A 4.8 kg battery, 190 mm long, 150 wide and 100 high, lies on a 2 mm tray on a robot's bottom plate and must stay down and central, yet slide out lengthwise with its tray for service. With the datum on the plate's top under the battery's centre, M5 threads lie 50 mm fore and aft and 92 mm to each side, a 10 mm foam pad on the battery is to be squeezed by 3 mm, the deck is 142 mm up, and the wheel carriages begin 108 mm out, with their axles' ends; within 27 mm of the cross centre line, a moving motor cable dips to the plate from 88 mm outwards and needs a clear way. The battery's end stops are on the tray, so the worst load is its 47 N weight sideways if the robot falls over, and 300 are wanted each year.

Since the battery must leave lengthwise, I make a tunnel: a roof, two walls and two feet, laser-cut from one 1.5 mm steel blank, bent four times and zinc plated. Once the battery is unplugged and the motor driver in front of it is off, releasing the tray is then enough, and the strap stays in place.

The walls stand 152 mm apart inside, 1 mm clear of the battery on each side. The roof's underside is 2 + 100 + 7 = 109 mm above the plate, which squeezes the pad by the 3 mm asked.

The strap is 140 mm long. If one wall takes the whole battery at mid-height, 47 N × 52 mm = 2.4 N m bends its foot most at the screws, where notch and holes leave 75 × 1.5 mm. That gives 87 MPa, which soft sheet steel stands. The feet reach 101.5 mm out, with 5.5 mm holes over the threads. A rounded notch 54 mm wide, from 88 mm outwards, clears each motor cable.

CAD program (CadQuery, mm):

```python
"""Battery strap."""

import cadquery as cq

PLATE_NOTCHES = ((184, 152), (54, 98))  # notches in the bottom plate, length and inner y; the strap's own notches take the second one's length
BATTERY = (190, 150, 100)
STRAP_L = 140
STRAP_T = 1.5
STRAP_FOOT = 24
STRAP_SCREW_X = 50
STRAP_SCREW_Y = 92
PAD_T = 10
PAD_SQUEEZE = 3
BATTERY_PLAY = 1
BATTERY_TRAY_T = 2
CLEAR = {3: 3.4, 4: 4.5, 5: 5.5, 6: 6.6}


def grid(dx, dy, x=0, y=0):
    return [(x + a * dx / 2, y + b * dy / 2) for a in (-1, 1) for b in (-1, 1)]


STRAP_SCREWS = grid(2 * STRAP_SCREW_X, 2 * STRAP_SCREW_Y)


STRAP_TOP = BATTERY_TRAY_T + BATTERY[2] + PAD_T - PAD_SQUEEZE


def make_battery_strap():
    """A tunnel over the battery."""
    t, y = STRAP_T, BATTERY[1] / 2 + BATTERY_PLAY
    foot_end = y + t + STRAP_FOOT
    # half of the bent section, with inner bend radii of one thickness
    half = (
        cq.Workplane("YZ")
        .moveTo(0, STRAP_TOP)
        .lineTo(y - t, STRAP_TOP)
        .tangentArcPoint((y, STRAP_TOP - t), relative=False)
        .lineTo(y, 2 * t)
        .tangentArcPoint((y + 2 * t, 0), relative=False)
        .lineTo(foot_end, 0)
        .lineTo(foot_end, t)
        .lineTo(y + 2 * t, t)
        .tangentArcPoint((y + t, 2 * t), relative=False)
        .lineTo(y + t, STRAP_TOP - t)
        .tangentArcPoint((y - t, STRAP_TOP + t), relative=False)
        .lineTo(0, STRAP_TOP + t)
        .close()
        .extrude(STRAP_L / 2, both=True)
    )
    strap = half.union(half.mirror("XZ"))

    screws = cq.Workplane("XY").pushPoints(STRAP_SCREWS).circle(CLEAR[5] / 2).extrude(t)
    notches = (  # for the motors' leads
        cq.Workplane("XY")
        .pushPoints([(0, s * (y + STRAP_FOOT)) for s in (-1, 1)])
        .box(PLATE_NOTCHES[1][0], STRAP_FOOT, t, centered=(True, True, False))
        .edges("|Z")
        .fillet(4)
    )
    return strap.cut(screws).cut(notches)


result = make_battery_strap()
```
